Thirty times a year, a pivot is needed to tie the torque arm of a palletizer's lift drive to its bracket. Two bracket lugs, each 15.9 mm thick with a 24 mm hole, stand with their outer faces 74.8 mm apart; between them the 19 mm thick arm has a slot 25 mm wide and must stay free to drift 12 mm to either side as the drive shaft bends. When the lift's brake closes, the arm pushes with up to 8.3 kN, and the pivot must come out with hand tools after years in dust.

The arm must float, so the pin may not clamp the lugs. Its plain length is 75.3 mm, half a millimetre more than the bracket. A head 38 mm across stops one end. The other end has an M10 thread, 26 mm deep, for a bolt and a large washer that tighten against the pin and not against the lug.

With the arm in the middle, 8.3 kN acts on a span of 59 mm between lug centres: 8.3 x 59 / 4 = 122 Nm. A 23.8 mm pin has 1,323 mm³, so it sees 92 MPa. C45 takes that without hardening.

The part is round with one head, so it is turned from bar, drilled and tapped in one setting. Then two flats are milled on the head, and the pin is blackened. The 0.2 mm of play in the lugs and a 1 mm chamfer let it slide in and out by hand.

A plain round head would give a spanner no hold, and the pin could turn with its bolt when that is tightened or undone. So the two flats are 32 mm across and run over the head's full 8 mm of thickness. At the flats the head still reaches 4 mm past the edge of the lug's hole.

The model, in FreeCAD:

```python
"""Arm pin."""

import FreeCAD as App
import Part
from FreeCAD import Vector

T16 = 15.88
T19 = 19.05
ARM_PIN_D = 24
ARM_FLOAT = 12
ARM_PIN_GRIP = T19 + 2 * (ARM_FLOAT + T16) + 0.5
HEAD_FLATS = 32  # across the flats, for the spanner that holds the pin


def turned(*corners):
    """Revolves (radius, position) corners about the Z axis."""
    points = [Vector(radius, 0, z) for radius, z in corners]
    profile = Part.Face(Part.makePolygon(points + points[:1]))
    return profile.revolve(Vector(0, 0, 0), Vector(0, 0, 1), 360)


r, grip = ARM_PIN_D / 2 - 0.1, ARM_PIN_GRIP
pin = turned((0, -8), (18.05, -8), (19.05, -7), (19.05, 0), (r, 0), (r, grip - 1), (r - 1, grip), (0, grip))
pin = pin.cut(Part.makeCylinder(10 / 2, 26, Vector(0, 0, grip - 26)))
# only the head is wide enough to be cut
pin = pin.common(Part.makeBox(HEAD_FLATS, 40, grip + 20, Vector(-HEAD_FLATS / 2, -20, -18)))

result = pin
Part.show(result)
```
